- This part carries a syringe pump's plunger arm up and down by 30 mm. Positions in mm, at the top of the stroke: x from the centreline, y behind the front mounting face, z above the pump's underside.
- Two guide rods, x ±11, y 15, run in four bushes 8 outside, 6 inside, 10 long.
- Lead nut: axis y 33, body 11, flange resting on z 56.5, M3 screws at y 24.5 and 41.5.
- Arm: 9.4 wide, back face y 7.5, one M3 screw at z 50.2. The plunger loads it with 117 N downward at y −13; a full-torque stall makes up to 580 N.
- Home sensor: beam y 38, z 55.5, in a slot 3 wide from x 8.5 to 14. It must switch 1 mm below the top.
- Room: x ±19, y 5.5 to 51. Stops at z 14 and 77, with 0.5 and 0.2 mm of overtravel before them. A 16 mm bearing stands up to z 15 under the nut.
- 1,500 a year.

The plunger presses 46 mm in front of the screw, so the rods must take 117 × 46 = 5,400 N mm. The further apart the bushes, the less each one carries. The body therefore fills the height between the stops: 63 − 30 − 0.7 = 32.3 mm. With a bush at each end, their centres are 22.3 mm apart and each bears about 120 N, or 2 MPa on 6 x 10 mm. A stall makes it up to 10 MPa.

I mill it from 6061 aluminium, anodised black, with the bush and nut seats cut in the solid.

A tab 15 mm wide reaches back to the nut. Its underside is relieved by 1.5 mm, so it stays 0.5 mm above the bearing at the lower stop. A vane 1 mm thick on the tab's side cuts the sensor's beam, which saves a separate flag. In front, a groove 9.5 mm wide and 1 mm deep keeps the arm from turning on its single screw.

The part in OpenSCAD (millimetres):

```openscad
// Carriage. x and y are the pump's; z = 0 is the carriage's underside, at z 44.5 of the pump at the top of the stroke.

$fn = 96;
eps = 0.01;

PITCH = 0.5;  // M3
RUN_OUT = 1;  // drilled below the thread of a blind hole
BREAK = 0.3;  // chamfer at the mouths of the bush seats
STROKE = 30;
OVER_TOP = 0.2;
OVER_BOTTOM = 0.5;
SCREW_Y = 33;
BASE_H = 14;
SHELF_Z = 77;
ROD_X = 11;
ROD_Y = 15;
BUSH_D = 8;
CARRIAGE_Z = BASE_H + STROKE + OVER_BOTTOM;
CARRIAGE_H = SHELF_Z - OVER_TOP - CARRIAGE_Z;
CARRIAGE_W = 34;
CARRIAGE_Y = [6.5, 20.5];
GROOVE = 9.5;
GROOVE_DEPTH = 1;
TAB_W = 15;
TAB_H = 12;
TAB_END = 45;
NUT_SEAT = 11.2;
TAB_RELIEF = 1.5;  // under the tab, to clear the lower bearing
VANE_Y = 38;
VANE_T = 1;
VANE_X = 12.5;
NUT_SCREW_R = 8.5;
ARM_BACK = CARRIAGE_Y[0] + GROOVE_DEPTH;
ARM_SCREW_Z = 50.2;
ARM_THREAD = 6;

function xy(c) = [c[0], c[1]];
function unit(v) = v / norm(v);

// The points of a square corner b between its neighbours a and c.
function corner(a, b, c) =
    len(b) < 3 ? [b] :
    let (u = unit(xy(a) - xy(b)), v = unit(xy(c) - xy(b)), r = b[2], n = $fn / 4)
    [for (i = [0:n]) xy(b) + r * (u * (1 - sin(90 * i / n)) + v * (1 - cos(90 * i / n)))];

// A face through corners [x, y], or [x, y, radius] where they are round.
module outline(corners) {
    n = len(corners);
    polygon([for (i = [0:n - 1])
        for (p = corner(corners[(i + n - 1) % n], corners[i], corners[(i + 1) % n])) p]);
}

// A blind thread, going up from z = 0.
module tapped(d, depth) {
    translate([0, 0, -eps]) {
        cylinder(h = depth + eps, d = d);
        cylinder(h = depth + RUN_OUT + eps, d = d - PITCH);
    }
}

// Breaks the mouth of a seat that goes up from z = 0.
module lead_in(d) {
    translate([0, 0, -eps])
        cylinder(h = BREAK + 2 * eps, r1 = d / 2 + BREAK + eps, r2 = d / 2 - eps);
}

module carriage_outline(tab = true) {
    w = CARRIAGE_W / 2;
    t = TAB_W / 2;
    front = CARRIAGE_Y[0];
    back = CARRIAGE_Y[1];
    y0 = VANE_Y - VANE_T / 2;
    y1 = VANE_Y + VANE_T / 2;
    if (tab)
        outline([[w, front, 2], [w, back, 2], [t, back, 2.5], [t, y0, 2.5],
                 [VANE_X, y0], [VANE_X, y1], [t, y1, 2.5],
                 [t, TAB_END, 3], [-t, TAB_END, 3], [-t, back, 2.5],
                 [-w, back, 2], [-w, front, 2]]);
    else
        outline([[w, front, 2], [w, back, 2], [-w, back, 2], [-w, front, 2]]);
}

module carriage() {
    difference() {
        union() {
            translate([0, 0, TAB_RELIEF])
                linear_extrude(TAB_H - TAB_RELIEF) carriage_outline();
            linear_extrude(CARRIAGE_H) carriage_outline(tab = false);
        }

        // groove for the arm
        translate([-GROOVE / 2, 0, -eps])
            cube([GROOVE, ARM_BACK, CARRIAGE_H + 2 * eps]);

        // seats of the bushes
        for (s = [-1, 1])
            translate([s * ROD_X, ROD_Y, 0]) {
                translate([0, 0, -eps])
                    cylinder(h = CARRIAGE_H + 2 * eps, d = BUSH_D);
                lead_in(BUSH_D);
                translate([0, 0, CARRIAGE_H]) mirror([0, 0, 1]) lead_in(BUSH_D);
            }

        // nut and its screws
        translate([0, SCREW_Y, -eps]) {
            cylinder(h = TAB_H + 2 * eps, d = NUT_SEAT);
            for (s = [-1, 1])
                translate([0, s * NUT_SCREW_R, 0])
                    cylinder(h = TAB_H + 2 * eps, d = 3);
        }

        // screw of the arm
        translate([0, ARM_BACK, ARM_SCREW_Z - CARRIAGE_Z])
            rotate([-90, 0, 0]) tapped(3, ARM_THREAD);
    }
}

carriage();
```
